Last wheel of a toy's gear train. It turns the output shaft, and a child may have to press it on. Datum: shaft axis, z = 0 at the wheel's outer face, z positive inward. Millimetres.

- Shaft: steel hexagon, 2.0 across flats, ending at z 3.6 in a shoulder 2.4 across. The gear must stop there and turn with the shaft.
- Driving pinion: 10 teeth, module 0.5, 20°, profile shift +0.4, tip diameter 6.4, axis 12.5 away, z −0.4 to 4.2. Ratio 4:1.
- Another gear spins on the same shaft and ends at z 4.0. It mustn't be touched.
- Housing wall at z −0.5; the shaft floats 0.2 each way.
- Torque: 8.6 mN m at stall, 69 rpm in use.
- No oil. Centres may open by 0.2.
- 200,000 pieces yearly.

Stall torque on a 10 mm pitch radius is only 8.6/10 = 0.86 N at the teeth, so a moulded acetal wheel 3 mm wide is ample, and it runs dry.

The harder question is the grip on the shaft. A round press fit could creep, so the bore is a hexagon, 1.98 across flats where it grips: the flats carry the torque and 0.02 of interference holds the gear endways. A hub 4 across leaves about 0.8 of wall at the bore's corners. It stands 0.6 beyond the teeth and meets the shaft's shoulder at z 3.6. That places the wheel and keeps it 0.4 from the free gear, more than the shaft floats.

A bore that grips over its whole 3.6 is too tight for a child's fingers. Stretched by 1%, acetal of 2,800 N/mm² presses with about 20 N/mm² on 25 mm² of flats; at a friction of 0.2 such a gear takes 20 × 25 × 0.2 = 100 N to push on. So the bore keeps its 1.98 only from z 0 to 1 and opens to 2.05 across flats from there to z 3.6. That leaves about 20 × 7 × 0.2 = 28 N, and the flats still carry the torque. The open end is 2.37 across its corners, so the 2.4 shoulder still stops it.

The 40 teeth are shifted by −0.4 to suit the pinion at 12.5 centres. They have a long addendum of 1.15 modules, so they stay in mesh when the centres open. The gate lies in a dimple in the outer face.

The part in CadQuery (millimetres):

```python
"""White gear. Pressed onto the output shaft's hexagon, up to the journal's shoulder; z = 0 is its outer face."""

import math
import cadquery as cq

METAL_FIT = 0.02  # on steel and brass
GATE_WELL = (2.6, 0.3)  # a dimple in a web, for a pin gate
PRESSURE_ANGLE = 20
MODULE = 0.5
WHEEL_TOOTH = (-0.4, 1.15, 1.35)
BACKLASH = 0.12
SEAT_PLAY = 0.05  # of a steel shaft in its seat
WHEEL_TEETH = 40
SHAFT_D = 2  # the output shaft, across its flats
JOURNAL_X = (-3.6, 6.4)
GEAR_GATE_R = 6
WHITE_X = 7
WHITE_T = 3
WHITE_HUB_D = 4
WHITE_LAND = 1  # the bore grips only so far from the outer face, so that fingers can press the gear on


def polar(radius, angle, origin=(0, 0)):
    return (origin[0] + radius * math.cos(math.radians(angle)), origin[1] + radius * math.sin(math.radians(angle)))


def gate_well():
    """In the outer face at z = 0, between the hub and the teeth."""
    return cq.Solid.makeCone(
        GATE_WELL[0] / 2, GATE_WELL[0] / 2 - GATE_WELL[1], GATE_WELL[1], pnt=cq.Vector(GEAR_GATE_R, 0, 0)
    )


def gear_outline(teeth, module, root_r, tip_r, thick):
    """Involute teeth, the first on +x; thick is measured on the pitch circle."""
    pitch_r, alpha = module * teeth / 2, math.radians(PRESSURE_ANGLE)
    base_r = pitch_r * math.cos(alpha)
    foot_r = max(root_r, base_r)
    middle_r = 0.6 * foot_r + 0.4 * tip_r

    def flank(radius, side, centre=0):
        roll = math.acos(min(base_r / radius, 1))
        return polar(radius, centre + side * math.degrees(thick / 2 / pitch_r + math.tan(alpha) - alpha - math.tan(roll) + roll))

    outline = cq.Workplane("XY").moveTo(*flank(root_r, -1))
    for i in range(teeth):
        centre = 360 / teeth * i
        if root_r < foot_r:
            outline = outline.lineTo(*flank(foot_r, -1, centre))
        outline = (
            outline.threePointArc(flank(middle_r, -1, centre), flank(tip_r, -1, centre))
            .threePointArc(polar(tip_r, centre), flank(tip_r, 1, centre))
            .threePointArc(flank(middle_r, 1, centre), flank(foot_r, 1, centre))
        )
        if root_r < foot_r:
            outline = outline.lineTo(*flank(root_r, 1, centre))
        outline = outline.threePointArc(polar(root_r, centre + 180 / teeth), flank(root_r, -1, centre + 360 / teeth))
    return outline.close()


def fine_gear(teeth, tooth):
    """A gearbox wheel or pinion; the backlash comes off the wheels."""
    pitch_r, (shift, addendum, dedendum) = MODULE * teeth / 2, tooth
    thick = MODULE * (math.pi / 2 + 2 * shift * math.tan(math.radians(PRESSURE_ANGLE))) - (BACKLASH if shift < 0 else 0)
    return gear_outline(teeth, MODULE, pitch_r + MODULE * (shift - dedendum), pitch_r + MODULE * (shift + addendum), thick)


def hexagon(plane, flats):
    """Sized across its flats, with a corner on +x."""
    return plane.polygon(6, flats / math.cos(math.radians(30)))


length = WHITE_X + WHITE_T - JOURNAL_X[1]
hub = cq.Workplane("XY").circle(WHITE_HUB_D / 2).extrude(length)
bore = hexagon(cq.Workplane("XY"), SHAFT_D - METAL_FIT).extrude(length)
# from its land to the shoulder the bore is free
free_bore = hexagon(cq.Workplane("XY").workplane(offset=WHITE_LAND), SHAFT_D + SEAT_PLAY).extrude(length - WHITE_LAND)

result = (
    fine_gear(WHEEL_TEETH, WHEEL_TOOTH)
    .extrude(WHITE_T)
    .union(hub)
    .cut(bore)
    .cut(free_bore)
    .cut(gate_well())
)
```
